An encoder's glass disc, 33.2 mm across with a 13 mm bore and 1 mm thick, must turn with a motor shaft at up to 3,000 rpm, its lines at 14.5 mm radius running true. The shaft's end is 9.98 mm in diameter and 15 mm long, with a flat 0.5 mm deep over its last 8 mm, and stops 1.6 mm short of the disc's near face; the disc's distance from its sensor is set at assembly with a gauge, then locked. A light's holder beside the shaft leaves 10 mm of radius free, the floor it stands on, 9.6 to 11.6 mm from the disc's near face, has a 19 mm hole round the shaft, a sensor's face lies 1.5 mm beyond the disc, and 20,000 sets are made yearly.

The disc's runout comes straight from this part, so the bore, the disc's table and its pilot are all turned in one chucking, from 6061 bar. The bore is 10 mm on a 9.98 mm shaft: it slides to the gauge by hand and has little play to tilt or wander.

The body is 18 mm across, 1 mm clear of the light's holder and 0.5 mm clear all round in the hole of its floor, and 12 mm long, of which 10.4 mm grips the shaft. An M3 set screw 5.5 mm from the table lands on the flat, so it fixes the angle too and leaves no burr on the round seat. The 4 mm wall takes the whole screw, and nothing sticks out.

The pilot is 12.8 mm, smaller than the disc's bore. That leaves 0.1 mm all round to centre the lines before the glue sets. It is 1.5 mm long, so it stands only 0.5 mm past the glass and stays clear of the sensor.

CAD program (build123d, mm):

```python
"""Encoder hub."""

from build123d import *

STUB_D = 10
DISC_BORE = 13
HUB_D = 18
HUB_L = 12
HUB_PILOT_L = 1.5
HUB_SCREW = 3
HUB_SCREW_Z = 5.5


def outline(points, plane=Plane.XY):
    """A polygon; a third number rounds that corner."""
    with BuildSketch(plane) as shape:
        with BuildLine():
            Polyline(*[p[:2] for p in points], close=True)
        make_face()
        for x, y, radius in (p for p in points if len(p) == 3):
            fillet(shape.vertices().sort_by_distance((x, y, 0))[0], radius)
    return shape.sketch


def half_section(points):
    """Corners as (radius, z), to revolve about z."""
    return outline(points, Plane.XZ)


HUB_PILOT_D = DISC_BORE - 0.2  # room to centre the disc before the glue sets
HUB_EDGE = 0.3
HUB_BORE_PATH = [(STUB_D / 2 + HUB_EDGE, -HUB_PILOT_L), (STUB_D / 2, HUB_EDGE - HUB_PILOT_L), (STUB_D / 2, HUB_L - HUB_EDGE), (STUB_D / 2 + HUB_EDGE, HUB_L)]
HUB_BODY_PATH = [(HUB_PILOT_D / 2 - HUB_EDGE, -HUB_PILOT_L), (HUB_PILOT_D / 2, HUB_EDGE - HUB_PILOT_L), (HUB_PILOT_D / 2, 0), (HUB_D / 2, 0), (HUB_D / 2, HUB_L - HUB_EDGE), (HUB_D / 2 - HUB_EDGE, HUB_L)]

with BuildPart() as hub:
    revolve(half_section([*HUB_BORE_PATH[::-1], *HUB_BODY_PATH]), Axis.Z)
    with BuildSketch(Plane.YZ):
        with Locations((0, HUB_SCREW_Z)):
            Circle(HUB_SCREW / 2)
    extrude(amount=HUB_D, mode=Mode.SUBTRACT)

result = hub.part
```
